- Foot of a benchtop welding positioner; 600 a year.
- Datum: centre of the top face, x toward the chuck.
- Two upright plates, each 10 mm thick, are welded on top. Their inner faces are 82 mm either side of the centre line, and they run from x = -108 to 154.
- A vertical 60.3 mm pipe must pass at x = -114 on the centre line.
- Four M10 bolts hold it to a steel bench. It must also be possible to level it.
- Loads: 540 N down at x = 295, or 1,080 N down at x = -114.
- On one side, 7 mm cables hang with their centres 140 mm from the centre line and must not be touched.
- Bench space 550 x 550 mm; mass up to 6 kg.
- Spatter and grinding dust.

The load hangs far in front and the mass is limited, so I want a long, stiff, light foot. I take 4 mm S235, laser-cut and folded down on four sides to 445 x 260 x 30 mm. It weighs about 4.5 kg; a flat plate as stiff would be 13.4 mm thick and weigh 12 kg. The half width of 130 mm stays 6.5 mm clear of the cables.

The corners have reliefs for folding and are then welded shut. The pipe gets an 80 mm hole, nearly 10 mm of room all round.

Four 11 mm bolt holes stand on 405 x 224 mm, close to the folds. Beside them, on 405 x 184 mm, are four M10 threads for levelling screws. In 4 mm plate these have only 2.7 turns, enough for setting the level before the bolts are tightened. The corner holes lie near the bends, so they are drilled after folding. Powder coat follows welding.

The model, in FreeCAD:

```python
"""Base. Lies on its top face; the ends overlap the sides."""

import FreeCAD as App
import Part
from FreeCAD import Vector

BASE_L, BASE_W, BASE_H, BASE_T = 445, 260, 30, 4
CORNER_GAP = 0.5  # the base's corners are welded shut and dressed; the weld metal in gaps and reliefs is not drawn
ANCHOR_GRID, ANCHOR_D, LEVEL_GRID, LEVEL_M = (405, 224), 11, (405, 184), 10
PIPE_HOLE = 80  # under the spindle when it stands upright
PIVOT_X, PIVOT_Z, SPINDLE_Z = -7, 220, 327


def grid(size, nx=2):
    return [(size[0] * (i - (nx - 1) / 2), size[1] * j) for i in range(nx) for j in (-0.5, 0.5)]


def block(inset):
    """The base's outline, inset at the sides and below, with its lower edges rounded."""
    length, width = BASE_L - 2 * inset, BASE_W - 2 * inset
    box = Part.makeBox(length, width, BASE_H - inset, Vector(-length / 2, -width / 2, inset))
    lower = [e for e in box.Edges if abs(e.CenterOfMass.z - inset) < 0.01]
    return box.makeFillet(2 * BASE_T - inset, lower)


RISE = SPINDLE_Z - PIVOT_Z

base = block(0).cut(block(BASE_T))

cutters = []
for x, y in grid((BASE_L, BASE_W)):
    corner = Vector(x - 2 * BASE_T, y - 2 * BASE_T, -2 * BASE_T)
    cutters.append(Part.makeBox(4 * BASE_T, 4 * BASE_T, 4 * BASE_T, corner))  # corner reliefs
for x, y in grid((BASE_L - 2 * BASE_T - CORNER_GAP, BASE_W - BASE_T)):
    corner = Vector(x - CORNER_GAP / 2, y - BASE_T / 2, 0)
    cutters.append(Part.makeBox(CORNER_GAP, BASE_T, BASE_H, corner))
cutters.append(Part.makeCylinder(PIPE_HOLE / 2, BASE_H, Vector(PIVOT_X - RISE, 0, 0)))
for x, y in grid(ANCHOR_GRID):
    cutters.append(Part.makeCylinder(ANCHOR_D / 2, BASE_H, Vector(x, y, 0)))
for x, y in grid(LEVEL_GRID):
    cutters.append(Part.makeCylinder(LEVEL_M / 2, BASE_H, Vector(x, y, 0)))

for cutter in cutters:
    base = base.cut(cutter)

result = base.removeSplitter()
Part.show(result)
```
